Between two spinning tyres, the ball needs guidance up to the moment it leaves the launcher. Design the tube that gives it.

z = 0 is the tube's inner end, on a seat with a 44 mm opening. A holder with a 49.06 mm bore surrounds it up to z 25. Two 5 mm spring plungers enter through the holder at z 14, from opposite sides; they also keep the tube from sliding out.

The tyres are 97 mm in diameter and 18 wide, centred at z 61 and 67 mm to either side, in the plane of the plungers. They grow by about 2.3 mm in radius at full speed and must not touch. The balls are 40 mm and arrive one at a time.

People will lean on the mouth: allow 50 N across it, in the tyres' plane. Indoors; 3,000 a year.

The tube is turned from aluminium tube stock: 49 mm outside to slide into the holder, 43 mm bore, 98 mm long. The bore opens to 44.6 mm at the inner end, so a ball meets no edge after the seat. Two 5.1 mm holes take the plungers.

From z 27 to 92 both sides are milled away beyond 9 mm from the middle, which leaves two strips, 18 mm wide and 3 thick, above and below the tyres' plane. With 50 N near the mouth, 67 mm from the windows' inner end, they see 3,350 x 9 / 2,916 = 10 MPa. The corners have a 10 mm radius.

The tight spot is the windows' front edge. At z 89 it would lie hypot(28, 42.5) = 50.9 mm from the wheel's centre: 2.4 mm clear at rest, but only 0.1 mm at full speed. The tube's 0.06 mm of play in 25 mm of holder would let that edge move 0.03 + 64 x 0.06 / 25 = 0.18 mm toward a tyre, so they could touch. The windows therefore run to z 92: the edge lies hypot(31, 42.5) = 52.6 mm away, 1.8 mm clear at full speed, or 1.6 mm once the play, 0.19 mm there, is taken off. A 6 mm ring is left at the mouth. The clearance at full speed must still be tested before release.

CAD program (build123d, mm):

```python
"""Outlet tube. Its inner end, the brief's z = 0, lies at z = 63 here."""

from math import atan2, copysign, cos, radians, sin, tan
from build123d import *

BALL_BORE = 43  # for the ITTF 40 mm ball
CATCH_Z = 77
CATCH_ANGLES = (0, 180)
OUTLET_D, OUTLET_Z, OUTLET_END = 49, 63, 161
WINDOW_Z, WINDOW_X, WINDOW_R = (90, 155), 9, 10


def outline(corners, grow=0.0):
    """A closed wire through corners (x, y) or (x, y, radius), moved outward by grow."""
    spots = [Vector(c[0], c[1]) for c in corners]
    hand = copysign(1, sum(a.cross(b).Z for a, b in zip(spots, spots[1:] + spots[:1])))
    turns = []
    for k, corner in enumerate(corners):
        come, go = (spots[k] - spots[k - 1]).normalized(), (spots[(k + 1) % len(spots)] - spots[k]).normalized()
        angle = atan2(come.cross(go).Z, come.dot(go))
        out = Vector(come.Y + go.Y, -come.X - go.X).normalized() * hand
        tip = spots[k] + out * (grow / cos(angle / 2))
        way = copysign(1, angle * hand)
        r = max(corner[2] + grow * way, 0.2) if len(corner) > 2 and corner[2] else 0
        leg = r * abs(tan(angle / 2))
        turns.append((tip - come * leg, tip - out * (way * r * (1 / cos(angle / 2) - 1)), tip + go * leg, r))
    edges = []
    for (start, middle, end, r), following in zip(turns, turns[1:] + turns[:1]):
        if r:
            edges.append(Edge.make_three_point_arc(start, middle, end))
        if (following[0] - end).length > 1e-6:
            edges.append(Edge.make_line(end, following[0]))
    return Wire(edges)


def polar(r, angle, x=0.0, y=0.0):
    return x + r * cos(radians(angle)), y + r * sin(radians(angle))


def block(corners, z0, z1, draft=0.0, grow=0.0, plane=Plane.XY):
    """A prism that has its full size at z0 and narrows toward z1 by the draft."""
    foot = plane.offset(z0) * outline(corners, grow)
    if not draft:
        return Solid.extrude(Face(foot), plane.z_dir * (z1 - z0))
    return Solid.make_loft([foot, plane.offset(z1) * outline(corners, grow - abs(z1 - z0) * tan(radians(draft)))], ruled=True)


def across(corners, y0, y1, draft=0.0, grow=0.0):
    """The same for an outline in x and z that runs along y."""
    return block(corners, -y0, -y1, draft, grow, Plane.XZ)


def peg(d, start, end, draft=0.0):
    """A boss, pin or hole of diameter d at start that narrows toward end by the draft."""
    way = Vector(end) - Vector(start)
    plane = Plane(start, z_dir=way)
    if not draft:
        return Solid.make_cylinder(d / 2, way.length, plane)
    return Solid.make_cone(d / 2, d / 2 - way.length * tan(radians(draft)), way.length, plane)


def radial(d, angle, z, r0, r1, draft=0.0):
    return peg(d, (*polar(r0, angle), z), (*polar(r1, angle), z), draft)


def turned(profile):
    """A solid of revolution about z from corners (radius, z)."""
    return Solid.revolve(Face(Plane.XZ * outline(profile)), 360, Axis.Z)


def bored(outside, inside):
    """A turned piece from its outer and its inner profile, both with z rising."""
    return turned(outside + inside[::-1])


def cut(*shapes):
    add(list(shapes), mode=Mode.SUBTRACT)


def outlet_profiles():
    r, bore = OUTLET_D / 2, BALL_BORE / 2
    return ([(r - 0.4, OUTLET_Z), (r, OUTLET_Z + 0.4), (r, OUTLET_END - 0.5), (r - 0.5, OUTLET_END)],
            [(bore + 0.8, OUTLET_Z), (bore, OUTLET_Z + 2), (bore, OUTLET_END - 0.5), (bore + 0.5, OUTLET_END)])


with BuildPart() as tube:
    add(bored(*outlet_profiles()))
    for s in (-1, 1):  # windows for the wheels
        cut(across([(s * WINDOW_X, WINDOW_Z[0], WINDOW_R), (s * 30, WINDOW_Z[0]), (s * 30, WINDOW_Z[1]), (s * WINDOW_X, WINDOW_Z[1], WINDOW_R)], -30, 30))
    cut(*[radial(5.1, a, CATCH_Z, 20, 30) for a in CATCH_ANGLES])

result = tube.part
```
